- Closes a servo motor's rear; carries the rear bearing and the encoder.
- Datum: shaft axis and housing's rear face; z rearward, y up.
- Housing: bore 76.5 mm; M4 threads at (±40, 23.5), (±23.5, −40).
- Bearing: 35 mm across, z −12 to −1, free to slide, 281 N across. A spring 1.2 mm high behind it pushes with 57 N. The windings leave 44.5 mm of diameter.
- Encoder: 50 mm across, from z 7; its support's M3 feet rest at (±31, 0), z 6.5.
- Stator sockets: 14 × 6 and 9.8 × 6 mm, radius 29.3 mm, at 62° and 118°, reaching z 6.
- Connector housing on top, y 44.5: M3 at x 0, z 5.8 and x ±29.9, z 26.9. Leads pass under it.
- Cover at z 31.5: M3 at (±29.5, 32.3), (±39.5, −18.4).
- One M4 earth terminal inside. All joints dust-tight, metal to metal.
- 10,000 a year.

So many faces on one body call for a die casting. It is A380, with a side core for the window on top. The bearing seat and the spigot are turned in one chucking, because they align the shaft.

The bearing hub reaches 13 mm forward, so that its end lies within the windings. At 41.5 mm across it keeps 3.25 mm of wall and clears the 44.5 mm opening. A step behind the bearing seats the spring.

The encoder's chamber is 76 mm across, which leaves about 13 mm round the encoder for leads. Two posts carry the support's feet, and a third, bare of paint, takes the earth terminal.

The stator's sockets come through blind at assembly. Their openings have 0.75 mm of play a side and widen by 8° toward the stator, to lead them in.

O-rings for housing, connector housing and cover lie in grooves 1.13 to 1.15 mm deep, so the screws clamp metal. The rear M4 screws sit on 2.5 mm lugs, in scallops open to the back.

CAD program (CadQuery, mm):

```python
"""Rear shield.

z = 0 is the housing's rear face. A station is a distance behind the motor's mounting face, so z is the station less 108.
"""

import math
import cadquery as cq

PITCH = {3: 0.5, 4: 0.7, 5: 0.8}
CLEARANCE = {3: 3.4, 4: 4.5}
DRILL_POINT = 140
STOCK = 0.5  # on the cast faces that are machined
DRAFT_OUT, DRAFT_IN, CAST_RADIUS = 1.5, 2, 0.6
LEAD_IN = 0.5
PORT_FAR, PORT_NEAR = 40, 23.5  # the screws in the housing's ribs
SPIGOT_L, SPIGOT_WALL, SPIGOT_PLAY = 5.5, 3.5, 0.04
CORD_GROOVE_W = 2
CORD_GROOVE_DEPTH = 1.15
CORD_GROOVE_AT = 1.7
BODY, HOUSING_END = 89, 108
RECESS = 28.2
GROOVE_TO = 18.5
REAR_BORE = 76.5
PHASES, THERMAL_WAYS, WAY_PITCH = 3, 2, 4.2  # the stator's two sockets stand in the potting, and reach through the rear shield's wall
STATOR_SOCKET_T = 6
REAR_BEARING, REAR_BEARING_AT = (15, 35, 11, 6), 96  # 6202
WAVE_H = 1.2
SHIELD_END, LUG_T = 139.5, 2.5
SHIELD_L = SHIELD_END - HOUSING_END
BLOCK_W, BWASHER_TAPER = 70.2, 0.6  # the upper block; each side draws in toward the rear
FACET = (60.6, 58.8)  # x + y of the four slanted faces, in front and behind
EAR_X, EAR_TOP, EAR_FOOT = (BODY / 2, 43.6), (19, 17), (27.5, 22.5)  # the side blocks, in front and behind
CREASE_AT, CREASE_W, CREASE_DEPTH = 14.5, 5, (0.7, 0.1)  # the housing's grooves run out in the side blocks
KEEL_X = (18.5, 17)  # the lower block
SCALLOP_D = 8.2
CHAMBER_D, CHAMBER_FLOOR = 76, 3.5
REAR_HUB_D, REAR_HUB_HOLE = 41.5, 28
LEAD_WAY_R, LEAD_WAY_ANGLE, LEAD_WAY_PLAY, LEAD_WAY_DRAFT = 29.3, 62, 0.75, 8  # the holes that lead the stator's sockets in
POST_X, POST_D = 31, 8
EARTH_R = 31.5
EARTH_ANGLE = -62
EARTH_POST_D = 8
EARTH_POST_TOP = 16.5
EARTH_THREAD = 7.5
HOOD_RING = [(32.9, 110.4, 4), (32.9, 121.8, 6), (22.9, 137.3, 4)]  # the O-ring round the window: x, station and radius
WINDOW, WINDOW_FLOOR = [(30.6, 112.7, 2), (30.6, 121.1, 4), (21.6, 135, 2)], 20
EAR_CORE, EAR_CORE_D, EAR_CORE_DEPTH = (38.5, -20), 7, 21  # cores in the side blocks, under the housing
TOP_BOSS_W, TOP_BOSS_Y, TOP_BOSS_END = 7, 34, 117.5
COVER_SCREWS = [(side * x, y) for side in (1, -1) for x, y in ((29.5, 32.3), (39.5, -18.4))]
SMALL_THREAD = 6.5  # depth of the M3 holes
COVER_RING_D = 79.6  # the middle of the O-ring's groove; the cover itself seats on metal
FOOT_SCREW_X = 29.9
FOOT_SCREW_AT = 134.9
TOP_SCREW_AT = 113.8
ENCODER_AT = 115
SUPPORT_T = 0.5
POST_TOP = ENCODER_AT - SUPPORT_T - HOUSING_END


def tan(degrees):
    return math.tan(math.radians(degrees))


def polar(radius, degrees):
    return radius * math.cos(math.radians(degrees)), radius * math.sin(math.radians(degrees))


def both_sides(right):
    """The corners of a right half, followed by their mirror images."""
    return [*right, *[(-x, *rest) for x, *rest in reversed(right)]]


def blend(before, corner, after, radius):
    """Start, middle and end of the arc that rounds a corner."""
    back, on = (before - corner).normalized(), (after - corner).normalized()
    half = math.acos(back.dot(on)) / 2
    reach = radius / math.tan(half)
    return corner + back * reach, corner + (back + on).normalized() * (radius / math.sin(half) - radius), corner + on * reach


def outline(corners, plane="XY", origin=(0, 0, 0)):
    """The closed wire through corners (x, y) or (x, y, radius)."""
    spots = [cq.Vector(*corner[:2]) for corner in corners]
    bends = [blend(spots[k - 1], spot, spots[(k + 1) % len(spots)], corners[k][2]) if corners[k][2:] else (spot, spot) for k, spot in enumerate(spots)]
    path = cq.Workplane(plane, origin=origin).moveTo(bends[0][0].x, bends[0][0].y)
    for bend, following in zip(bends, bends[1:] + bends[:1]):
        if len(bend) == 3:
            path = path.threePointArc(bend[1], bend[2])
        path = path.lineTo(following[0].x, following[0].y)
    return path.close()


def turned(corners):
    """A round body with that half section (radius, z)."""
    return outline(corners, "XZ").revolve(360, (0, 0, 0), (0, 1, 0))


def drill_depth(size, thread):
    return thread + 2.5 * PITCH[size]


def tapped(size, thread):
    """A blind tapped hole that runs from z = 0 toward -z, with its tap drill and point."""
    core, depth = (size - PITCH[size]) / 2, drill_depth(size, thread)
    return turned([(0, 0), (size / 2, 0), (size / 2, -thread), (core, -thread), (core, -depth), (0, -depth - core / tan(DRILL_POINT / 2))])


def socket_width(ways):
    return (ways + 1 / 3) * WAY_PITCH


def spigot_profile(bore, root, way):
    """The turned outside of a shield's spigot, from its root to its tip, with the O-ring's groove."""
    r = (bore - SPIGOT_PLAY) / 2
    floor = bore / 2 - CORD_GROOVE_DEPTH
    steps = [(r, 0), (r, CORD_GROOVE_AT), (floor, CORD_GROOVE_AT), (floor, CORD_GROOVE_AT + CORD_GROOVE_W), (r, CORD_GROOVE_AT + CORD_GROOVE_W), (r, SPIGOT_L - LEAD_IN), (r - LEAD_IN, SPIGOT_L)]
    return [(radius, root + way * along) for radius, along in steps]


REAR_PORTS = [(side * x, y) for side in (1, -1) for x, y in ((PORT_FAR, PORT_NEAR), (PORT_NEAR, -PORT_FAR))]
POSTS = [(POST_X, 0), (-POST_X, 0)]
EARTH_POST = polar(EARTH_R, EARTH_ANGLE)
LEAD_WAYS = {PHASES: LEAD_WAY_ANGLE, THERMAL_WAYS: 180 - LEAD_WAY_ANGLE}
HOOD_SCREWS = [(0, TOP_SCREW_AT), (FOOT_SCREW_X, FOOT_SCREW_AT), (-FOOT_SCREW_X, FOOT_SCREW_AT)]  # x and station
REAR_BEARING_END = REAR_BEARING_AT + REAR_BEARING[2]


def shield_corners(end, top):
    """The rear shield's outline at its front (0) or rear (1) end."""
    facet, ear, keel = FACET[end], EAR_X[end], KEEL_X[end]
    block, bottom = BLOCK_W / 2 - end * BWASHER_TAPER, -EAR_X[end]
    creases = [(ear - depth, side * CREASE_AT + dy) for side in (-1, 1) for depth, dy in ((0, -CREASE_W / 2), (CREASE_DEPTH[end], 0), (0, CREASE_W / 2))]
    creases[-1] = (ear, CREASE_AT + 0.8)
    return both_sides([(keel, bottom, 0.8), (keel, keel - facet, 0.8), (facet - EAR_FOOT[end], -EAR_FOOT[end], 3), (ear, -EAR_FOOT[end], 2), *creases,
                       (ear, EAR_TOP[end], 1), (facet - EAR_TOP[end], EAR_TOP[end], 1.5), (block, facet - block, 6), (block, top, 0.6)])


def window_corners():
    """The window under the connector housing, as x and station."""
    boss = TOP_BOSS_W / 2
    return both_sides([(boss, TOP_BOSS_END - 0.5, 2.5), (boss, WINDOW[0][1], 1.5), *WINDOW])


def on_top(corners, y):
    """The outline at that height whose corners are given as x and station; it faces down."""
    return outline(corners, "XZ", (0, y, -HOUSING_END))


def window_core():
    """The side core that forms the window; it draws out upward."""
    return on_top(window_corners(), BODY / 2 + 2).extrude(BODY / 2 + 2 - WINDOW_FLOOR, taper=DRAFT_OUT)


def hood_ring_groove():
    ring = both_sides(HOOD_RING)
    outside = on_top(ring, BODY / 2).offset2D(CORD_GROOVE_W / 2).extrude(CORD_GROOVE_DEPTH)
    inside = on_top(ring, BODY / 2).offset2D(-CORD_GROOVE_W / 2).extrude(CORD_GROOVE_DEPTH)
    return outside.cut(inside)


def chamber_core():
    """The encoder's chamber, with the posts and the boss that stand in it."""
    end, half = SHIELD_L + STOCK, EARTH_POST_D / 2
    rim, floor = CHAMBER_D / 2, CHAMBER_D / 2 - (end - CHAMBER_FLOOR) * tan(DRAFT_OUT)
    core = turned([(0, CHAMBER_FLOOR), (floor, CHAMBER_FLOOR, 1), (rim, end), (0, end)])
    for x, y in POSTS:
        core = core.cut(cq.Solid.makeCone(POST_D / 2 + 0.2, POST_D / 2, POST_TOP + STOCK - CHAMBER_FLOOR, cq.Vector(x, y, CHAMBER_FLOOR)))
    earth_post = (
        outline([(-half, -half, half - 0.5), (2 * half, -half), (2 * half, half), (-half, half, half - 0.5)], origin=(0, 0, EARTH_POST_TOP))
        .extrude(CHAMBER_FLOOR - EARTH_POST_TOP, taper=-DRAFT_IN)
        .rotate((0, 0, 0), (0, 0, 1), EARTH_ANGLE)
        .translate((*EARTH_POST, 0))
    )
    top_boss = (
        outline(both_sides([(TOP_BOSS_W / 2, TOP_BOSS_Y, 2), (TOP_BOSS_W / 2, BODY / 2)]), origin=(0, 0, TOP_BOSS_END - HOUSING_END))
        .extrude(CHAMBER_FLOOR - (TOP_BOSS_END - HOUSING_END), taper=-DRAFT_IN)
    )
    return core.cut(earth_post).cut(top_boss)


def lead_way_core(ways, angle):
    x, y, corner = socket_width(ways) / 2 + LEAD_WAY_PLAY, STATOR_SOCKET_T / 2 + LEAD_WAY_PLAY, 2 * LEAD_WAY_PLAY
    return (
        outline(both_sides([(x, -y, corner), (x, y, corner)]), origin=(0, 0, CHAMBER_FLOOR))
        .extrude(-STOCK - CHAMBER_FLOOR, taper=-LEAD_WAY_DRAFT)
        .rotate((0, 0, 0), (0, 0, 1), angle - 90)
        .translate((*polar(LEAD_WAY_R, angle), 0))
    )


def ear_core():
    r = EAR_CORE_D / 2
    return turned([(0, -STOCK), (r, -STOCK), (r - 1, EAR_CORE_DEPTH, 2 * CAST_RADIUS), (0, EAR_CORE_DEPTH)])


HUB_NOSE = REAR_BEARING_AT - HOUSING_END - 1
SPRING_SEAT = REAR_BEARING_END + WAVE_H - HOUSING_END


def rear_shield_casting():
    end, top = SHIELD_L + STOCK, BODY / 2 + STOCK
    spigot, inner, hub = REAR_BORE / 2 + STOCK, REAR_BORE / 2 - SPIGOT_WALL, REAR_HUB_D / 2
    seat, hole = REAR_BEARING[1] / 2 - STOCK, REAR_HUB_HOLE / 2 - STOCK
    lug = RECESS - 0.7
    front = outline(shield_corners(0, top + 0.5), origin=(0, 0, -STOCK)).val()
    rear = outline(shield_corners(1, top - 0.2), origin=(0, 0, end)).val()
    casting = cq.Workplane(obj=cq.Solid.makeLoft([front, rear], True))
    ear = (
        outline([(BODY / 2 - 0.1, GROOVE_TO, 0.5), (BODY / 2 - 0.1, lug, 1.5), (lug, lug), (lug, GROOVE_TO)], origin=(0, 0, -STOCK))
        .extrude(LUG_T + STOCK, taper=DRAFT_IN)
    )
    for lug_body in (ear, ear.rotate((0, 0, 0), (0, 0, 1), -90)):
        casting = casting.union(lug_body).union(lug_body.mirror("YZ"))
    for x, y in REAR_PORTS:
        casting = casting.cut(cq.Solid.makeCone(SCALLOP_D / 2, SCALLOP_D / 2 + 0.55, end - LUG_T, cq.Vector(x, y, LUG_T)))
    casting = (
        casting
        .union(turned([(spigot, -STOCK), (spigot - 0.2, -SPIGOT_L), (inner + 0.3, -SPIGOT_L), (inner, -STOCK - 0.3), (inner - 0.3, -STOCK)]))
        .union(turned([(0, -STOCK), (hub + 1.5, -STOCK), (hub + 0.4, -STOCK - 1.1), (hub, HUB_NOSE, 0.8), (0, HUB_NOSE)]))
        .cut(turned([(0, HUB_NOSE), (seat + 0.2, HUB_NOSE), (seat - 0.3, SPRING_SEAT - STOCK, CAST_RADIUS), (hole + 0.1, SPRING_SEAT - STOCK), (hole - 0.1, CHAMBER_FLOOR), (0, CHAMBER_FLOOR)]))
        .cut(chamber_core())
        .cut(window_core())
    )
    for side in (1, -1):
        casting = casting.cut(ear_core().translate((side * EAR_CORE[0], EAR_CORE[1], 0)))
    for ways, angle in LEAD_WAYS.items():
        casting = casting.cut(lead_way_core(ways, angle))
    return casting


def rear_bore_profile():
    """Bearing seat, spring seat and shaft hole, from the hub's nose rearward."""
    seat, hole = REAR_BEARING[1] / 2, REAR_HUB_HOLE / 2
    return [(seat + LEAD_IN, HUB_NOSE), (seat, HUB_NOSE + LEAD_IN), (seat, SPRING_SEAT), (hole, SPRING_SEAT), (hole, CHAMBER_FLOOR)]


far = BODY
shield = (
    rear_shield_casting()
    .cut(turned([(far, 0), *spigot_profile(REAR_BORE, 0, -1), (far, -SPIGOT_L)]))
    .cut(turned([(0, HUB_NOSE), *rear_bore_profile(), (0, CHAMBER_FLOOR)]))
    .intersect(cq.Workplane(origin=(0, BODY / 2 - far, SHIELD_L - far)).box(2 * far, 2 * far, 2 * far))
    .cut(cq.Workplane().pushPoints(REAR_PORTS).circle(CLEARANCE[4] / 2).extrude(LUG_T))
    .cut(cq.Workplane(origin=(0, 0, POST_TOP)).pushPoints(POSTS).circle(POST_D / 2 + 1).extrude(STOCK))
    .cut(cq.Workplane(origin=(0, 0, -STOCK)).pushPoints(POSTS).circle(3 / 2).extrude(POST_TOP + STOCK))  # M3
)
for x, y in COVER_SCREWS:
    shield = shield.cut(tapped(3, SMALL_THREAD).translate((x, y, SHIELD_L)))
for x, station in HOOD_SCREWS:
    shield = shield.cut(tapped(3, SMALL_THREAD).rotate((0, 0, 0), (1, 0, 0), -90).translate((x, BODY / 2, station - HOUSING_END)))
shield = (
    shield
    .cut(tapped(4, EARTH_THREAD).translate((*EARTH_POST, EARTH_POST_TOP)))
    .cut(
        cq.Workplane(origin=(0, 0, SHIELD_L))
        .circle((COVER_RING_D + CORD_GROOVE_W) / 2)
        .circle((COVER_RING_D - CORD_GROOVE_W) / 2)
        .extrude(-CORD_GROOVE_DEPTH)
    )
    .cut(hood_ring_groove())
)

result = shield
```
